- Joins and closes the front ends of two aluminium tubes that carry a panning camera head, and works as its counterweight.
- Datum: the plane of the tubes' ends, x pointing back along them. The tubes are 20 mm outside, side by side, 80 mm between centres.
- The pan axis stands upright at x = 85. Without this part the head weighs about 6.2 kg, centred some 31 mm behind that axis. At least 0.25 kg is wanted here.
- Room: a battery's lock screw starts at x = 23. A deck lies 60 mm below the tubes' centres. The camera hood sweeps a radius of 155 mm about a cross axis at x = 64, 178 mm above the tubes.
- Bumps of 4 g; rain.
- 20 a year.

The weight has to sit at the tubes' ends, as far ahead of the axis as they reach, and the room along them is short. Dense metal is the answer: in C45 steel the piece weighs about 0.31 kg, in aluminium it would be a third of that. Its centre lies some 78 mm ahead of the axis, so it takes 0.31 x 78 = 24 kg mm off the head's 190. It doesn't balance the head, but it helps at little cost.

The body is a rounded bar, 104 x 24 mm and 20 long. Two 20.2 mm bores take the tubes 17 mm deep, with 0.1 mm all round for glue, and 3 mm of steel close the ends against rain. At 4 g the tie pulls with only 12 N, so the bond has ample area. A collar 31 mm high and 3 thick runs round it.

It is milled from a block from both sides of the collar, then blackened. Blackening alone doesn't keep C45 from rusting in rain, so the outside gets a coat of clear lacquer as well, with the bores masked and left clean for the glue. The blackening goes without its usual oil, on which neither lacquer nor glue would hold.

The model, in FreeCAD:

```python
"""Tube tie. Closes and joins the tubes' front ends; it is of steel, to weigh against what the head carries behind its pan axis."""

import FreeCAD as App
import Part
from FreeCAD import Vector

TUBE_D = 20
TUBE_Y = 40
TIE_COLLAR = (9, 12)
X = Vector(1, 0, 0)
SIDES = (-1, 1)


def rod(d, at, way, length):
    return Part.makeCylinder(d / 2, length, at, way)


def slot(x, d, length):
    r = d / 2
    a = Vector(x, -TUBE_Y, -r)
    b = Vector(x, TUBE_Y, -r)
    c = Vector(x, TUBE_Y, r)
    e = Vector(x, -TUBE_Y, r)
    wire = Part.Wire([
        Part.LineSegment(a, b).toShape(),
        Part.Arc(b, Vector(x, TUBE_Y + r, 0), c).toShape(),
        Part.LineSegment(c, e).toShape(),
        Part.Arc(e, Vector(x, -TUBE_Y - r, 0), a).toShape(),
    ])
    return Part.Face(wire).extrude(X * length)


tie = slot(-3, TUBE_D + 4, 20)
tie = tie.fuse(slot(TIE_COLLAR[0], TUBE_D + 11, TIE_COLLAR[1] - TIE_COLLAR[0])).removeSplitter()
for s in SIDES:
    tie = tie.cut(rod(TUBE_D + 0.2, Vector(0, s * TUBE_Y, 0), X, 20))  # masked for the glue when the blackened outside is lacquered

result = tie
Part.show(result)
```
